- Keeps metal that evaporates from a hot filament off the insulators in a vacuum gauge tube.
- Datum: tube axis and the end wall's inner face, z = 0. The space is 18.4 mm across.
- Six insulators, 3.6 mm across and 1.5 high, stand on the wall: one on the axis, five round the pins below.
- Five live pins, 1.0 mm, rise to z = 10 at (±5.9, 0.95) and on a 6.5 mm radius at 232, 270 and 308°. Keep 1 mm clear at up to 237 V.
- The middle pin ends at z = 4. Two 0.3 mm collector wires rise at (±3.25, 0.95); keep 0.5 mm clear.
- Live grid posts begin at z = 7 over (±4.9, 0.95).
- Grounded to the end wall, which can be reached only from above. Bake at 200 °C, no outgassing.
- 3,000 a year.

A thin metal disc on legs does the job, so I laser cut it from 0.3 mm 304L foil and bend the legs with a simple tool in a hand press. Stainless is clean in vacuum and welds to the wall.

The disc is 17 mm across, enough to reach over the outermost insulators at 8.3 mm radius. It lies at z = 5, 1 mm above the middle pin and 1.7 mm below the live posts. Each live pin has a 3.0 mm hole, which gives the 1 mm gap. A ring of insulator stays exposed there, partly covered by whatever the pin carries. Slots 1.6 mm wide pass the collectors with 0.65 mm to spare.

No insulator lies beyond y = 2.75, so the disc is cut off straight at y = 4.3. Two legs, 2 mm wide, go down there and turn outwards. Their feet lie outside the disc's edge, where the welding beam reaches them.

The model, in build123d:

```python
"""Base shield."""

from math import cos, radians, sin
from build123d import *

PIN_D = 1
FOIL, FOIL_R, TAB_W, LIVE_GAP = 0.3, 0.3, 2, 1
GRID_D = 11
GRID_WIRE = 0.2
COLLECTOR_D = 0.3
FEED_R, FEED_ANGLE = 6.5, 38  # the three filament pins
SHIELD_D, SHIELD_Z, SHIELD_SLOT, LEG_X, LEG_ROOT, LEG_Y, FOOT_Y = 17, 5, 1.6, 2.2, 4.3, 5.2, 7.6
GRID_Y = PIN_D / 2 + FOIL + COLLECTOR_D / 2  # the grid stands off centre, away from the filaments
POST_X = (GRID_D - GRID_WIRE - PIN_D) / 2
COLLECTOR_X = POST_X - LIVE_GAP - (PIN_D + COLLECTOR_D) / 2


def polar(r, angle):
    return r * cos(radians(angle)), r * sin(radians(angle))


GRID_PINS = [(s * (POST_X + PIN_D), GRID_Y) for s in (-1, 1)]
LONG_PINS = GRID_PINS + [polar(FEED_R, 270 + s * FEED_ANGLE) for s in (-1, 0, 1)]  # then spare filament, common, working filament


def foil_tab(*middle):
    """A bent strip of foil, from its middle line in y and z."""
    with BuildPart() as tab:
        with BuildLine(Plane.YZ):
            FilletPolyline(*middle, radius=FOIL_R + FOIL / 2)
        with BuildSketch(Plane((0, *middle[0]), x_dir=(1, 0, 0), z_dir=(0, 1, 0))):
            Rectangle(TAB_W, FOIL)
        sweep()
    return tab.part


def shield_plate():
    with BuildSketch() as plate:
        Circle(SHIELD_D / 2)  # it shades all six insulators
        with Locations(*LONG_PINS):
            Circle(PIN_D / 2 + LIVE_GAP, mode=Mode.SUBTRACT)
        with Locations((0, GRID_Y)), PolarLocations((POST_X + COLLECTOR_X) / 2, 2):
            SlotCenterToCenter(POST_X - COLLECTOR_X, SHIELD_SLOT, mode=Mode.SUBTRACT)  # room for a collector
        with Locations((0, LEG_ROOT)):
            Rectangle(SHIELD_D, SHIELD_D, align=(Align.CENTER, Align.MIN), mode=Mode.SUBTRACT)
    return plate.sketch


z = SHIELD_Z + FOIL / 2
with BuildPart() as shield:
    with BuildSketch(Plane.XY.offset(SHIELD_Z)):
        add(shield_plate())
    extrude(amount=FOIL)
    with GridLocations(2 * LEG_X, 0, 2, 1):
        add(foil_tab((LEG_ROOT, z), (LEG_Y, z), (LEG_Y, FOIL / 2), (FOOT_Y, FOIL / 2)))

result = shield.part
```
